- Fixed ring for the last two planetary stages of a winch; it passes 181 N m to an aluminium housing.
- Datum: the housing's inner face; z into the housing.
- Housing: 86 mm bore from z 5 to 22, then at least 77.6 mm clear down to a thrust washer at z 37.8.
- Four loose dowels, 6 × 12 mm, lie in half-round grooves on the 86 mm circle at 45°, 135°, 225° and 315°, from z 8.2 to 20.2.
- Planets: 21 teeth, module 1.25, 25°, on a 20.625 mm orbit, at z 17.2 to 29.2 and z 32.6 to 37.6.
- Planet carriers, 63 mm across, turn inside from z 11.
- A cover's spigot ends at z 8.
- Greased; 20,000 needed each year.

Planets on a 20.625 mm orbit reach a pitch radius of 33.75 mm, which makes 54 teeth. One ring serves both stages, with the teeth running right through its 29 mm so that a broach can cut them. It is turned from 42CrMo4.

The deep end is 77 mm across, which leaves 3.2 mm over the tooth roots. The front grows to the housing's bore, and four 6.1 mm grooves take the dowels. Each dowel carries 181 / 0.043 / 4 = 1.05 kN, about 31 MPa on its flank.

The fit only has to hold the ring still, so it is light, 86.04 mm in 86. Ahead of it runs a pilot of 85.9 mm, 6.5 mm long. On assembly the pilot meets the dowels after about 3 mm, while the ring still turns by hand. Once the grooves drop over the dowels, the ring is pressed home.

CAD program (CadQuery, mm):

```python
"""Main ring gear. Here z starts at the deep end, which lies at z 37.8 in the housing, and runs back toward the housing's inner face."""

import math
import cadquery as cq

SEAT_D = 86
DOWEL_D = 6
DOWEL_HOLE = DOWEL_D + 0.1  # the grooves take them with play
MODULE = 1.25
PRESSURE = 25
BACKLASH = 0.08
RING = 54
GRIP = 0.04
RING2_W = 29
RING2_SEAT = 12.5
RING2_D = 77
RING_EDGE = 0.5
RING2_FIT = SEAT_D + GRIP  # a light fit, which spares the housing's wall behind the dowels
RING2_PILOT_D, RING2_PILOT_L = SEAT_D - 0.1, 6.5  # the front of the main ring's seat slips into the housing and reaches the dowels before the fit grips
RING2_PILOT_END = RING2_W - RING2_SEAT + RING2_PILOT_L


def polar(r, angle):
    return r * math.cos(math.radians(angle)), r * math.sin(math.radians(angle))


DOWELS = [polar(SEAT_D / 2, 45 + 90 * k) for k in range(4)]


def turned(*points):
    """A solid of revolution about z through (radius, z) corners."""
    return cq.Workplane("XZ").polyline(points).close().revolve(360, (0, 0, 0), (0, 1, 0))


def teeth(count, addendum=MODULE, dedendum=1.25 * MODULE, backlash=BACKLASH):
    """An involute outline with a tooth on +x."""
    pitch = MODULE * count / 2
    base, tip, root = pitch * math.cos(math.radians(PRESSURE)), pitch + addendum, pitch - dedendum
    involute = lambda r: math.sqrt(max(r * r / base ** 2 - 1, 0)) - math.acos(min(base / r, 1))
    half = lambda r: math.degrees((math.pi * MODULE / 2 - backlash) / (2 * pitch) + involute(pitch) - involute(r))
    radii = [root + (tip - root) * k / 5 for k in range(6)]
    outline = cq.Workplane("XY").moveTo(*polar(root, -half(root)))
    for k in range(count):
        at, step = 360 * k / count, 360 / count
        rise, fall = ([polar(r, at + side * half(r)) for r in radii[::-side]] for side in (-1, 1))
        outline = (
            outline.spline(rise[1:], includeCurrent=True)
            .threePointArc(polar(tip, at), fall[0])
            .spline(fall[1:], includeCurrent=True)
            .threePointArc(polar(root, at + step / 2), polar(root, at + step - half(root)))
        )
    return outline.close()


def ring_teeth():
    return teeth(RING, 1.25 * MODULE, MODULE, -BACKLASH)


seat, pilot, rest, step = RING2_FIT / 2, RING2_PILOT_D / 2, RING2_D / 2, RING2_W - RING2_SEAT
ring = turned((0, 0), (rest - RING_EDGE, 0), (rest, RING_EDGE), (rest, step), (pilot - RING_EDGE, step), (pilot, step + RING_EDGE),
              (pilot, RING2_PILOT_END), (seat, RING2_PILOT_END + RING_EDGE), (seat, RING2_W), (0, RING2_W))
ring = ring.cut(ring_teeth().extrude(RING2_W))
ring = ring.cut(cq.Workplane("XY").pushPoints(DOWELS).circle(DOWEL_HOLE / 2).extrude(RING2_W))

result = ring
```
